In a 250 V DC breaker, the latch passes the handle's push to the switch as long as its nose rests on a trip lever's catch, and lets go when the catch moves away. From its pivot axis and the case's mid-plane, the live pivot pin is 2.4 mm thick and reaches in from behind to 4.6 mm, with a 3.4 mm collar up to 1.8 mm; a 1.5 mm link wire comes from the cover side down to 2.4 mm, 3.6 mm from the pivot; the catch lies 2.4 to 4.6 mm from the mid-plane, its face in line with pivot and link and its edge 6.1 mm out. The link pushes with 25 N, 1.0 mm off the pivot's axis, and needs about 4 mm of surface path to the pin; on reset a post of 1.3 mm radius, centred 3.0 mm from the link, stops the latch; 300,000 a year are needed.

Link and pin must not share a voltage, so the latch is an insulator as well as a lever. It is injection moulded in PA6-GF30 V0, as a 2.2 mm plate in the plane of the catch.

Both bores are blind and open to opposite sides: 2.5 mm for the pin from behind, 1.6 mm for the link from the cover side. Short bosses give them closed ends 0.7 and 0.8 mm thick. Any surface path from link to collar then has to cross the eye's wall, the plate's edge, the boss and its end: 0.9 + 2.2 + 0.5 + 0.4 = 4.0 mm at least. Through holes would shorten it.

The nose is 6.8 mm long and rests 0.7 mm on the catch, so a small turn of the trip lever frees it. Its flat face lies on the line through the pivot. The link acts only 1.0 mm from the pivot, so the catch bears just 25 x 1.0 / 6.5 = 4 N.

The eye's radius of 1.7 mm is also the face that meets the reset post.

CAD program (OpenSCAD, mm):

```openscad
// Latch.

$fn = 96;

PLAY = 0.1;
PIVOT_D = 2.4;
PIVOT_L = 2.2;
PIVOT_STUB = 2.8;
PIVOT_HEAD = [3.4, 0.7];
LATCH_R = 2.2;
LATCH_EYE = 3.6;
EYE_R = 1.7;
LATCH_NOSE = 6.8;
SKIN = 0.8;
LEVER_Z = 2.4;
LEVER_T = 2.2;
LINK_D = 1.5;
LINK_Z = 6.3;
LINK_END = 2.4;

foot = PIVOT_L / 2 + PIVOT_HEAD[1] + PLAY;

module outline() {
    circle(LATCH_R);
    translate([LATCH_EYE, 0])
        circle(EYE_R);
    polygon([
        [0, -LATCH_R],
        [LATCH_EYE, -EYE_R],
        [LATCH_NOSE - 0.3, -1.2],
        [LATCH_NOSE, 0],
        [LATCH_EYE, 0],
        [LATCH_EYE, EYE_R],
        [0, LATCH_R]
    ]);
}

module latch() {
    difference() {
        union() {
            translate([0, 0, LEVER_Z])
                linear_extrude(LEVER_T)
                    outline();
            translate([0, 0, foot])
                cylinder(r = LATCH_R - 0.1, h = PIVOT_STUB + SKIN - PLAY);
            translate([LATCH_EYE, 0, LINK_END - PLAY - SKIN])
                cylinder(r = EYE_R - 0.1, h = 1);
        }
        translate([0, 0, foot - 1])
            cylinder(r = PIVOT_D / 2 + 0.05, h = PIVOT_STUB + 1);
        translate([LATCH_EYE, 0, LINK_END - PLAY])
            cylinder(r = LINK_D / 2 + 0.05, h = LINK_Z);
    }
}

latch();
```
